- Covers the track where it turns round its end wheel, at all four corners of a tracked vehicle, and catches mud and stones.
- 120 a year.
- Datum: a level axis across the vehicle, 460 mm below the top of the side shelf and 190 mm beyond the shelf's end, midway across the shelf.
- Shelf: 660 mm wide, its outer edge rounded to 70 mm. The guard continues it without a step.
- Hull side: 330 mm inboard of the datum's middle.
- Track: reaches 415 mm from the axis, and 305 mm to either side of the middle.
- Cover wanted: from the shelf's end, over the top and 80° down.
- Flat side plates are welded to its lower edges.

The shelf gives the section: 660 wide, with 70 mm shoulders. I carry it on flat for 190 mm and then round an 80° arc of 460 radius. With 3 mm sheet the inner face lies at 457, which leaves 42 mm over the track and about 15 at its corners.

I round both shoulders, although the shelf is round only at its outer edge. The pressing is then symmetrical, and serves all four corners when it is turned end for end. That makes a form tool worthwhile at 120 a year. DC01 is soft enough to be drawn over the double curve.

The round inner shoulder has a price. The shelf runs flat to the hull side, so at the shelf's end the bare pressing steps down by up to 70 mm there, and leaves a corner of about 10 cm² through which mud and small stones pass. I weld two flat 3 mm plates on that shoulder, both 58 mm wide at the shelf. One stands across the corner, hollowed to the shoulder's 70 mm radius, and shuts the hole. That alone would leave the step, which the brief rules out. So the second starts level with the shelf's top and slopes down by 40 mm over a length of 180, hollowed along one edge to meet the shoulder. It stops where it is still 6 mm wide, as a sharper tip would burn away in welding. The plates end 1 mm short of the hull side. Where they start, the shoulder lies less than 1 mm under the shelf's top, and the weld fills that.

With its plates a guard is left- or right-handed, 60 of each a year. The plates themselves are flat, and serve either hand when they are turned over. The model shows the guard for the left front and the right rear; the other two are its mirror image.

Three beads, 10 mm high and 135 apart, stiffen the broad crown. They fade out before the ends of the arc, so the trimmed edge stays plain. The shoulders end where they have turned straight down, which gives the side plates a simple edge to be welded to.

The part in CadQuery (millimetres):

```python
"""Mudguard. A pressed crown with round shoulders and three beads; two plates bring its inner shoulder level with the shelf, and the cheeks are welded to it."""

import math
import cadquery as cq

HALF = 1000
SHELF_OUT = 1660
SHOULDER = 70
GUARD_R = 460
GUARD = 3
GUARD_ARC = 80
GUARD_TAIL = 190
BEADS_Y, BEAD_HIGH, BEAD_R, BEAD_OFFSET = (-135, 0, 135), 10, 45, 65
RAMP, RAMP_Y, RAMP_HALF = (180, 40), 300, 29  # the sloping plate's length and fall; the middle and half the width of both plates


def sin(degrees):
    return math.sin(math.radians(degrees))


def cos(degrees):
    return math.cos(math.radians(degrees))


def polar(radius, angle, centre=(0, 0)):
    return centre[0] + radius * cos(angle), centre[1] + radius * sin(angle)


GUARD_HALF = (SHELF_OUT - HALF) / 2
MIDDLE = 90 + GUARD_ARC / 2


def mudguard_form(inset):
    """The solid under a mudguard's outer face, or under a face so far inside it. Its origin is the centre of the curve."""
    radius = GUARD_R - inset
    form = (
        cq.Workplane("XZ")
        .moveTo(2 * GUARD_TAIL, radius)
        .lineTo(0, radius)
        .threePointArc((-radius, 0), (0, -radius))
        .lineTo(2 * GUARD_TAIL, -radius)
        .close()
        .extrude(GUARD_HALF - inset, both=True)
        .faces("<Y or >Y")
        .edges("not >X")
        .fillet(SHOULDER - inset)
    )
    x, z = polar(BEAD_OFFSET, MIDDLE)
    for y in BEADS_Y:
        bead = cq.Solid.makeTorus(
            GUARD_R + BEAD_HIGH - BEAD_OFFSET - BEAD_R, BEAD_R - inset, cq.Vector(x, y, z), cq.Vector(0, 1, 0)
        )
        form = form.union(cq.Workplane(obj=bead))
    return form


# On the hull's side, +y, one plate closes the corner at the shelf's end, and one slopes from the shelf's top down to the shoulder
foot, upright = GUARD_TAIL - RAMP[0], GUARD * math.hypot(*RAMP) / RAMP[0]  # upright: the sloping plate's thickness along z
plates = (
    cq.Workplane("XZ", origin=(0, RAMP_Y, 0))
    .polyline([
        (foot, GUARD_R - RAMP[1]),
        (GUARD_TAIL, GUARD_R),
        (GUARD_TAIL + GUARD, GUARD_R),
        (GUARD_TAIL + GUARD, GUARD_R - SHOULDER),
        (GUARD_TAIL - GUARD, GUARD_R - SHOULDER),
        (GUARD_TAIL - GUARD, GUARD_R - GUARD * RAMP[1] / RAMP[0] - upright),
        (foot, GUARD_R - RAMP[1] - upright),
    ])  # what lies beyond the shelf's end is trimmed below
    .close()
    .extrude(RAMP_HALF, both=True)
)

trim = (
    cq.Workplane("XZ")
    .moveTo(*polar(GUARD_R - SHOULDER, 90 + GUARD_ARC))
    .threePointArc(polar(GUARD_R - SHOULDER, MIDDLE), (0, GUARD_R - SHOULDER))
    .lineTo(GUARD_TAIL, GUARD_R - SHOULDER)
    .lineTo(GUARD_TAIL, 2 * GUARD_R)
    .lineTo(*polar(3 * GUARD_R, 135))
    .lineTo(*polar(2 * GUARD_R, 90 + GUARD_ARC))
    .close()
    .extrude(GUARD_HALF + 1, both=True)
)

result = mudguard_form(0).union(plates).cut(mudguard_form(GUARD)).intersect(trim)
```
